We need a cross-member for a small bolt-together robot. It serves twice: as the base between the track units, and as the shoulders that carry the arms.

Take the middle of its top face as datum, x along its length.
- End faces at x = ±50 mm, each taking two M4 screws 16 mm apart, 6 mm below the top.
- M4 screws down through the top at x = ±8, y = ±7.5 mm, for the upright and what stands opposite it.
- M4 screws through a long side at x = ±40 mm, 6 mm below the top.

Pupils will also reuse it, so offer as many M4 places as you can in top and sides. They fit nuts from inside.

Worst load: an arm bolted to one end is pressed down with 20 N, 88 mm in front of the middle. Indoor use, handled daily. 10,000 a year.

Screws must enter from the top, the sides and both ends, with nuts inside. That suggests an open tray: 1.5 mm aluminium 5052-H32, blanked from strip, folded and anodised. It is 28 mm wide and 10 mm deep, with a tab folded down at each end.

Six stations stand 16 mm apart, from x = -40 to +40 mm. At each, a 4.2 mm slot starts at y = ±7.5 mm, runs out over the corner and ends in a hole 6 mm down the side. One station so takes a screw from above or from the side. Five 8 mm holes lie between the stations.

The inside bend radius equals the sheet, 1.5 mm. The holes in the end tabs begin only 0.9 mm from the bend and would be pulled oval in folding, so they are pierced after it.

The end tabs have 1 mm corner radii for handling. The long sides' four lower corners have the same 1 mm radius: left square, they could cut a hand.

The price of an open section is twist. 20 N x 88 mm = 1,760 N·mm gives 3 x 1,760 / (43 x 1.5²) = 55 MPa of shear where the section is whole. At the slots much less is left and the metal may yield, so this load needs a test.

The model, in build123d:

```python
"""Channel."""

from math import cos, radians, sin, tan
from build123d import *

SIDES = (-1, 1)
GRID = 8
HOLE = 4.2
SHEET, BEND_R = 1.5, 1.5
CHANNEL_L = 100
CHANNEL_W = 28
CHANNEL_H = 10
TAB_W, TAB_H, TAB_R, HOLE_DROP = 24.4, 9.5, 1, 6
CORNER_SLOT_Y = 7.5
BIG_HOLE = 8
FORK_AT = 2 * CHANNEL_H - HOLE_DROP
FORK_TAB_H = 2 * CHANNEL_H - BEND_R - SHEET


def block(x0, x1, y0, y1, z0, z1, radius=0, taper=0):
    """A rectangle at z0, extruded to z1; taper narrows it on the way."""
    with BuildPart() as body:
        with BuildSketch(Plane.XY.offset(z0)):
            with Locations(((x0 + x1) / 2, (y0 + y1) / 2)):
                RectangleRounded(abs(x1 - x0), abs(y1 - y0), radius) if radius else Rectangle(abs(x1 - x0), abs(y1 - y0))
        extrude(amount=z1 - z0, taper=taper)
    return body.part


def slot_places(length):
    count = int(length / (2 * GRID))
    return [(k - (count - 1) / 2) * 2 * GRID for k in range(count)]


def big_hole_places(length):
    return [x + GRID for x in slot_places(length)[:-1]]


def tab_plane(length, end, bend):
    """The outer face of an end tab: x runs down the tab from the web's corner, the normal points out."""
    a = radians(bend)
    return Plane((end * length / 2, 0, 0), (end * cos(a), 0, -sin(a)), (end * sin(a), 0, cos(a)))


length = CHANNEL_L
foot_bend = 90
plain = ()
butt = False
forked = False

outer, tab_h = BEND_R + SHEET, FORK_TAB_H if forked else TAB_H
with BuildPart() as tray:
    with BuildSketch(Plane.YZ) as profile:
        Rectangle(CHANNEL_W, CHANNEL_H, align=(Align.CENTER, Align.MAX))
        with Locations((0, -SHEET)):
            Rectangle(CHANNEL_W - 2 * SHEET, CHANNEL_H, align=(Align.CENTER, Align.MAX), mode=Mode.SUBTRACT)
        fillet(profile.vertices().group_by(Axis.Y)[-1], outer)
        fillet(profile.vertices().filter_by(lambda v: abs(v.Y + SHEET) < 1e-6), BEND_R)
    extrude(amount=length / 2 - outer, both=True)
    fillet(tray.edges().filter_by(Axis.Y).group_by(Axis.Z)[0], TAB_R)  # the long sides' lower corners, for handling
    for end, bend in ((-1, foot_bend), (1, 90)):
        setback = outer * tan(radians(bend / 2))
        root = end * (length / 2 - setback)
        add(block(0, root, outer - CHANNEL_W / 2, CHANNEL_W / 2 - outer, -SHEET, 0))
        with BuildSketch(Plane.YZ.offset(root)):
            Rectangle(CHANNEL_W - 2 * outer, SHEET, align=(Align.CENTER, Align.MAX))
        revolve(axis=Axis((root, 0, -outer), (0, end, 0)), revolution_arc=bend)
        with BuildSketch(tab_plane(length, end, bend)):
            with Locations(((setback + tab_h) / 2, 0)):
                RectangleRounded(tab_h - setback, TAB_W, TAB_R)
            with Locations((HOLE_DROP, -GRID), (HOLE_DROP, GRID)):
                Circle(HOLE / 2, mode=Mode.SUBTRACT)
            if forked:
                with Locations((tab_h, -GRID), (tab_h, GRID)):
                    SlotCenterToCenter(2 * (tab_h - FORK_AT), HOLE, mode=Mode.SUBTRACT)
        extrude(amount=-SHEET)
    for side in SIDES if butt else ():
        with BuildSketch(Plane.XZ.offset(side * (CHANNEL_W - SHEET) / 2)):
            with Locations((length / 2 - outer, -(outer + CHANNEL_H) / 2)):
                RectangleRounded(2 * outer, CHANNEL_H - outer, TAB_R)
        extrude(amount=SHEET / 2, both=True)
    with BuildSketch():
        with Locations(*[(x, 0) for x in big_hole_places(length)]):
            Circle(BIG_HOLE / 2)
        for x in slot_places(length):
            for y in SIDES:
                with Locations((x, y * CORNER_SLOT_Y)):
                    Circle(HOLE / 2) if x in plain else SlotCenterPoint((0, y * GRID), (0, 0), HOLE)
    extrude(amount=-HOLE_DROP, mode=Mode.SUBTRACT)
    with BuildSketch(Plane.XZ):
        with Locations(*[(x, -HOLE_DROP) for x in slot_places(length)]):
            Circle(HOLE / 2)
    extrude(amount=CHANNEL_W, both=True, mode=Mode.SUBTRACT)

result = tray.part
```
